Two inductive sensor heads on the side of a gripper need a housing. Datum: a point on the flat steel side where the flag's line of travel (x) runs, z up, depth measured outward.

- Flag: an 8 mm disc, its face 8 mm out, moving from x = 1.4 to -20.1.
- Heads: 17 × 20 × 6.5 mm, each on a 4 mm carrier of 17 × 19.8 mm, centred at z = -2. Their faces belong 9 mm out, at about x = 0.4 and -23.1.
- Each carrier has an M3 thread at z = 0 and must be set along x and clamped from outside.
- Leads: 2 mm, from the middle of each head's lower edge to a connector block on the +x end. They must never meet the flag.
- The block is held by an M5 screw at z = 0, 12.5 mm out.
- The steel side has M2.5 threads, 8.2 mm deep, at (-7.3, 11.3) and (-35.2, -11.3).

Stay within x -41 to 20, z ±28 and 30 mm out. Oil and metal dust. 800 a year.

One block, pocketed from the side that faces the body, gives heads and flag one room and the leads another. At 800 a year I mill it from 6061 and anodise it, which also gives real threads for the connector block's screw.

The pocket is 19.5 mm deep. Less the 4 mm carrier and 6.5 mm head, the heads' faces come 9 mm out. It is 20.2 mm high, so the carriers slide without turning, and 43 mm long for 34 mm of heads, which leaves 9 mm free. The leads allow less than that: each has 2 mm either way in its gate, and the pocket's ends stop the heads at x = 2 and -24, so one head can be set from x = -1.6 to 2 and the other from -24 to -21.1. A 3.4 mm slot through the 5 mm floor lets M3 screws clamp the carriers from outside, and a shallow recess over it takes a cover strip against dust.

The leads pass two 6 mm gates into a gallery 5.2 mm wide, behind a 1.95 mm wall, and leave by a notch at the +x end. That end wall is 6 mm thick for the M5 thread. Two more pockets above the heads save weight. The box measures 55 × 42.5 × 24.5 mm.

The part in CadQuery (millimetres):

```python
"""Sensor box. z = 0 lies on the steel side, and z points away from it; y is the brief's z (up)."""

import cadquery as cq

TAIL_X = 1
OVER_CENTRE, STROKE = 0.4, 21.5  # STROKE is the flag's travel
CROSS_X = TAIL_X + OVER_CENTRE
BOX_X, BOX_H, BOX_D = (-38.5, 16.5), 42.5, 24.5
BOX_SCREWS = [(-7.3, 11.3), (-35.2, -11.3)]
BOX_SINK = (5, 1.9)
STRIP_T = 0.5
STRIP_SEAT = 14.6
BOX_EDGE = 0.3
BOX_WALL, BOX_END, BOX_FLOOR, BOX_R, BOX_BOSS = 2, 6, 5, 3, 7
SENSOR_W = 17
SENSOR_H = 20
SENSOR_Z = -2
SENSOR_SPOT = 4  # a head senses 4 to the +x side of its middle
SET_SLOT, SET_SINK = 3.4, (6.4, 2.5)
GALLERY_W = 5.2
GATE_W = 6
NOTCH_DEPTH = 14
FLAG_D = 8
TRIP_CLOSED, TRIP_OPEN = 1, 5  # travel left, toward +x and -x, as the flag's leading edge reaches a head's sensing spot; "closed" must come only past the hardest point of the gripper's closing, or a stalled jaw would pass for shut
SENSOR_XS = (CROSS_X + FLAG_D / 2 - TRIP_CLOSED - SENSOR_SPOT, CROSS_X - STROKE - FLAG_D / 2 + TRIP_OPEN - SENSOR_SPOT)
BLOCK_SCREW = (12.5, 0)
CLEAR = {2.5: 2.9, 3: 3.4, 5: 5.5, 8: 9}
UP = (True, True, False)


ROOM_X = (BOX_X[0] + BOX_END, BOX_X[1] - BOX_END)
ROOM_L, ROOM_H, ROOM_DEPTH = ROOM_X[1] - ROOM_X[0], SENSOR_H + 0.2, BOX_D - BOX_FLOOR
GALLERY_Z = BOX_WALL + GALLERY_W / 2 - BOX_H / 2
SET_TRAVEL = ROOM_L - SENSOR_W
LOFT_Z = (SENSOR_Z + ROOM_H / 2 + BOX_WALL, BOX_H / 2 - BOX_WALL)  # two pockets over the room lighten the box
LOFT_XS = [(ROOM_X[0], BOX_SCREWS[0][0] - BOX_BOSS / 2), (BOX_SCREWS[0][0] + BOX_BOSS / 2, ROOM_X[1])]

box = (
    cq.Workplane("XY", origin=(sum(BOX_X) / 2, 0, 0))
    .box(BOX_X[1] - BOX_X[0], BOX_H, BOX_D, centered=UP)
    .edges("|Z")
    .fillet(BOX_EDGE)
)
strip_seat = cq.Workplane("XY", origin=(sum(BOX_X) / 2, 0, BOX_D - STRIP_T)).box(
    BOX_X[1] - BOX_X[0], STRIP_SEAT, STRIP_T, centered=UP
)  # seat of the cover strip
box = (
    box.cut(strip_seat)
    .copyWorkplane(cq.Workplane("XY", origin=(0, 0, BOX_D)))
    .pushPoints(BOX_SCREWS)
    .cboreHole(CLEAR[2.5], *BOX_SINK)
)

# A room for heads and flag, and a walled gallery that keeps the leads from the flag
room = (
    cq.Workplane("XY", origin=(sum(ROOM_X) / 2, SENSOR_Z, 0))
    .rect(ROOM_L, ROOM_H)
    .extrude(ROOM_DEPTH)
    .edges("|Z")
    .fillet(BOX_R)
)
gallery = (
    cq.Workplane("XY", origin=(sum(ROOM_X) / 2, GALLERY_Z, 0))
    .slot2D(ROOM_L, GALLERY_W)
    .extrude(ROOM_DEPTH)
)
gates = (
    cq.Workplane("XY")
    .pushPoints([(x, (SENSOR_Z + GALLERY_Z) / 2) for x in SENSOR_XS])
    .rect(GATE_W, SENSOR_Z - GALLERY_Z)
    .extrude(ROOM_DEPTH)
)
box = box.cut(room.union(gallery).union(gates))
for start, end in LOFT_XS:
    loft = (
        cq.Workplane("XY", origin=(start, LOFT_Z[0], 0))
        .rect(end - start, LOFT_Z[1] - LOFT_Z[0], centered=False)
        .extrude(ROOM_DEPTH)
        .edges("|Z")
        .fillet(BOX_R)
    )
    box = box.cut(loft)

# The carriers' setting slot, and the leads' notch under the connector block
for width, depth in ((SET_SLOT, BOX_FLOOR), SET_SINK):
    slot = (
        cq.Workplane("XY", origin=(sum(ROOM_X) / 2, 0, BOX_D))
        .slot2D(SET_TRAVEL + width, width)
        .extrude(-depth)
    )
    box = box.cut(slot)
notch = cq.Workplane("XY", origin=(ROOM_X[1], GALLERY_Z, 0)).box(
    2 * BOX_END, GALLERY_W, NOTCH_DEPTH, centered=UP
)
box = (
    box.cut(notch)
    .copyWorkplane(cq.Workplane("YZ", origin=(BOX_X[1], BLOCK_SCREW[1], BLOCK_SCREW[0])))
    .hole(5, BOX_END)
    .faces(">X")
    .edges("%CIRCLE")
    .chamfer(0.2)
)

result = box
```
